- Holds a standard servo on its side on a rover's floor plate, output horizontal, 42 mm above the plate.
- Datum: the output axis, and the underside of the servo's mounting flange.
- Servo: case 40 mm tall and 20 mm wide, from 10 mm below the axis to 30 mm above. Flange holes 14 mm below and 34 mm above the axis, 5 mm to either side; the flange ends 37.3 mm above.
- Its lead leaves the case's lower end through a grommet that stands out 2 mm, behind the flange.
- Floor plate: two 3.4 mm holes, 10.5 mm behind the flange plane, 5 mm to either side of the axis.
- Worst load: the servo stalls at 0.54 N m with its arm upright against a stop 50 mm above the axis, which pushes back sideways with 10.8 N.
- The stand comes off with a screwdriver from beneath.
- One a year, for indoor use.

A flat plate behind the flange with one foot folded back under the servo does this in a single bend, from 2 mm aluminium 5052-H32.

A closed window would fit the case but not the grommet, which stands out 2 mm. I leave one side open, so the plate is a C and the servo slides in sideways, lead and all. The window has 0.5 mm of play round the case.

The open side leaves one rail, 6.5 mm wide, to carry the upper flange. At stall that flange takes 10.8 × 64 / 48 = 14.4 N, 44.5 mm above the rail's lower end, which gives about 45 MPa.

The foot works harder: the push acts 92 mm above it and makes 990 N mm. Its screws are 10 mm apart, so each sees 99 N, 8.5 mm from the leg. On half of the 20 mm width that is about 126 MPa, against a yield of at least 160. Two clinch nuts in the foot give captive threads, so that the screws go in from beneath.

CAD program (FreeCAD, mm):

```python
"""Right stand. The origin is on the output axis, at the bottom of the servo's case; x points up, z along the output, and the flange's underside lies at z = 26.5."""

import math

import FreeCAD as App
import Part
from FreeCAD import Vector

X, Y, Z = Vector(1, 0, 0), Vector(0, 1, 0), Vector(0, 0, 1)
M3_HOLE = 3.4
CLINCH_HOLE = 4.2
BASE_TOP = 30
BRACKET_T = 2
SERVO_L = 40
SERVO_W = 20
SERVO_SHAFT = 10
SERVO_MID = SERVO_L / 2 - SERVO_SHAFT
FLANGE_Z = 26.5
FLANGE_L = 54.5
FLANGE_HOLES = (48, 10)
STAND_RAIL, STAND_FOOT, STAND_FOOT_HOLE, STAND_PLAY = 7, 15.5, 10.5, 0.5
LEVERS = {"left": (Vector(-55.5, 40.5, 92), -Y, -1), "right": (Vector(22.5, 23.5, 72), X, -8),
          "flag": (Vector(58, 96, 79), Y, 0), "panel": (Vector(-21, 127, 79), -X, 0)}


def block(xs, ys, zs):
    """A box between two values on each axis."""
    return Part.makeBox(*(abs(b - a) for a, b in (xs, ys, zs)), Vector(min(xs), min(ys), min(zs)))


def rounds(d, zs, spots=((0, 0),)):
    """Round bosses, or holes, along z between two values."""
    return [Part.makeCylinder(d / 2, abs(zs[1] - zs[0]), Vector(x, y, min(zs))) for x, y in spots]


def about(size, middle=0):
    return middle - size / 2, middle + size / 2


def profile(corners):
    """A flat face from its corners, each a point and the radius that rounds it (0 for a sharp one)."""
    points = [point for point, r in corners]
    spans = []
    for i, (corner, r) in enumerate(corners):
        if r == 0:
            spans.append((corner, None, corner))
            continue
        before = (points[i - 1] - corner).normalize()
        after = (points[(i + 1) % len(points)] - corner).normalize()
        half = before.getAngle(after) / 2
        inward = (before + after).normalize()
        reach = r / math.tan(half)
        spans.append((corner + before * reach, corner + inward * (r / math.sin(half) - r), corner + after * reach))
    edges = []
    for i, (start, middle, end) in enumerate(spans):
        if middle is not None:
            edges.append(Part.Arc(start, middle, end).toShape())
        edges.append(Part.LineSegment(end, spans[(i + 1) % len(spans)][0]).toShape())
    return Part.Face(Part.Wire(edges))


def folded(y, top, back, foot, t):
    """Section of a sheet folded at right angles, from the flange down to the foot; the inside radius is t."""
    return profile([
        (Vector(top, y, FLANGE_Z), 0),
        (Vector(back, y, FLANGE_Z), 2 * t),
        (Vector(back, y, foot), 0),
        (Vector(back + t, y, foot), 0),
        (Vector(back + t, y, FLANGE_Z - t), t),
        (Vector(top, y, FLANGE_Z - t), 0),
    ])


FLANGE_SPOTS = [(SERVO_MID + x, y) for x in about(FLANGE_HOLES[0]) for y in about(FLANGE_HOLES[1])]
STAND_H = {name: at.z - BASE_TOP for name, (at, out, lean) in LEVERS.items()}
height = STAND_H["right"]

t, top, side = BRACKET_T, SERVO_MID + FLANGE_L / 2 + 1, SERVO_W / 2
stand = folded(-side, top, -height, FLANGE_Z - STAND_FOOT, t).extrude(Y * (2 * side))

rail = profile([
    (Vector(top, 0, FLANGE_Z - t), 0),
    (Vector(-2 * SERVO_SHAFT - STAND_RAIL, 0, FLANGE_Z - t), 0),
    (Vector(-2 * SERVO_SHAFT - STAND_RAIL, -side, FLANGE_Z - t), 0),
    (Vector(-2 * SERVO_SHAFT, -side - STAND_RAIL, FLANGE_Z - t), 3),
    (Vector(top, -side - STAND_RAIL, FLANGE_Z - t), 3),
])
stand = stand.fuse(rail.extrude(Z * t)).removeSplitter()

stand = stand.cut(block(about(SERVO_L + 2 * STAND_PLAY, SERVO_MID), (-side - STAND_PLAY, side), (FLANGE_Z - t, FLANGE_Z)))
holes = rounds(M3_HOLE, (FLANGE_Z - t, FLANGE_Z), FLANGE_SPOTS)
holes += [Part.makeCylinder(CLINCH_HOLE / 2, t, Vector(-height, y, FLANGE_Z - STAND_FOOT_HOLE), X)
          for y in about(FLANGE_HOLES[1])]
stand = stand.cut(holes).removeSplitter()

result = stand
Part.show(result)
```
